- Holds a resolver's stator ring true to a robot's spindle; 0.2 mm off centre would spoil the angle reading.
- Zero height is the top of the stator frame below. The frame holds the motor's stator and is centred only by this case, on a rim 153.9 across rising to 3. It is anodised, but its M3 threads at radius 80.5 on 20/110/200/290° are bare.
- On that rim lies a steel screen, 153.6 across and 0.91 thick, which must be clamped and earthed.
- Resolver stator: 150 across, from 6 to 10, glued in. Its coils, 144 across, rise to 11.5.
- Around it is a housing bore of 170 H7, at most 0.05 off the spindle's centre; above, a fixed face at 13.
- M5 nuts at radius 90.5 on 0/90/180/270° need a 13 mm driver beside the case.
- Room air, no load but its own parts. 600 a year.

Centring decides this part. It slides straight in the housing bore at 169.96, and the stator's 150.04 seat is turned in the same chucking as that rim, so only two small plays lie between stator and housing. Both are held to IT7, 169.96 js7 and 150.04 JS7, so the case sits at most 0.05 off centre in its bore, and a stator of exactly 150 at most 0.03 off in the case. With the bore's own 0.05 that makes 0.13 off the spindle, which leaves 0.07 of the 0.2 for the stator's own tolerance. A 154 bore below the stator fits over the frame's rim and centres the frame too. It is mild steel, which expands much like the stator's laminations and doesn't work the glue.

A ledge at 10 locates the stator, and the 146 bore above it clears the coils. The case bears on the screen at 3.91 and stands 0.4 clear of the frame, so its four screws are sure to clamp the screen and earth it. Their heads are sunk 3.5 into a top at 12.5, half a millimetre under the fixed face.

Four flats, 84 from the axis, leave exactly the 6.5 mm radius of the nut driver. Zinc plating keeps rust off and still conducts.

The part in CadQuery (millimetres):

```python
"""Resolver case. Heights count from 28 below the top of the stator frame, which is the brief's zero."""

import cadquery as cq

LEAD, BREAK = 0.5, 0.3  # lead-in chamfer, broken edge
SLIP = 0.04
CLAMP_GAP = 0.4  # the case stands this clear of the frame, so that it clamps the screen
CLEAR = {2: 2.4, 3: 3.4, 4: 4.5, 5: 5.5, 6: 6.6}

ROOM_D = 170
BOLT_R = 90.5
WELL_D = 146
STATOR_D = 150
RESOLVER_Z = 34
RESOLVER_STACK = 4
SCREEN_T = 0.91
FRAME_TOP = 28
REGISTER_D, REGISTER_TOP = 154, 31
CASE_D, CASE_TOP = ROOM_D - SLIP, 40.5  # the case slides in the housing bore, and so centres the resolver's stator and the frame
CASE_FLAT_X = BOLT_R - 6.5  # a flat behind each M5 nut leaves room for its driver
CASE_SPOTS = (80.5, 20, 360, 4)  # radius, start angle, sweep, count
CASE_SINK = (6, 3.5)


def outline(points):
    """A turned profile, given as (diameter, z) or (diameter, z, chamfer), as (radius, z) with the chamfers cut."""
    corners, out = [cq.Vector(p[0] / 2, p[1]) for p in points], []
    for k, (p, corner) in enumerate(zip(points, corners)):
        sides = (corners[k - 1], corners[(k + 1) % len(corners)])
        out += [corner + (side - corner).normalized() * p[2] for side in sides] if len(p) > 2 else [corner]
    return [(v.x, v.y) for v in out]


CASE_Z, SCREEN_TOP = FRAME_TOP + CLAMP_GAP, REGISTER_TOP + SCREEN_T  # the case bears on the flux screen, and so clamps and earths it
RESOLVER_CASE = [(REGISTER_D, CASE_Z, LEAD), (CASE_D, CASE_Z, LEAD), (CASE_D, CASE_TOP, BREAK), (WELL_D, CASE_TOP, BREAK),
                 (WELL_D, RESOLVER_Z + RESOLVER_STACK), (STATOR_D + SLIP, RESOLVER_Z + RESOLVER_STACK),
                 (STATOR_D + SLIP, SCREEN_TOP, LEAD), (REGISTER_D, SCREEN_TOP)]

flats = cq.Workplane("XY").rect(2 * CASE_FLAT_X, 2 * CASE_FLAT_X).extrude(CASE_TOP)

case = (
    cq.Workplane("XZ")
    .polyline(outline(RESOLVER_CASE))
    .close()
    .revolve(360, (0, 0), (0, 1))
    .intersect(flats)
    .faces(">Z")
    .workplane(origin=(0, 0, CASE_TOP))
    .polarArray(*CASE_SPOTS)
    .cboreHole(CLEAR[3], *CASE_SINK)
)

result = case
```
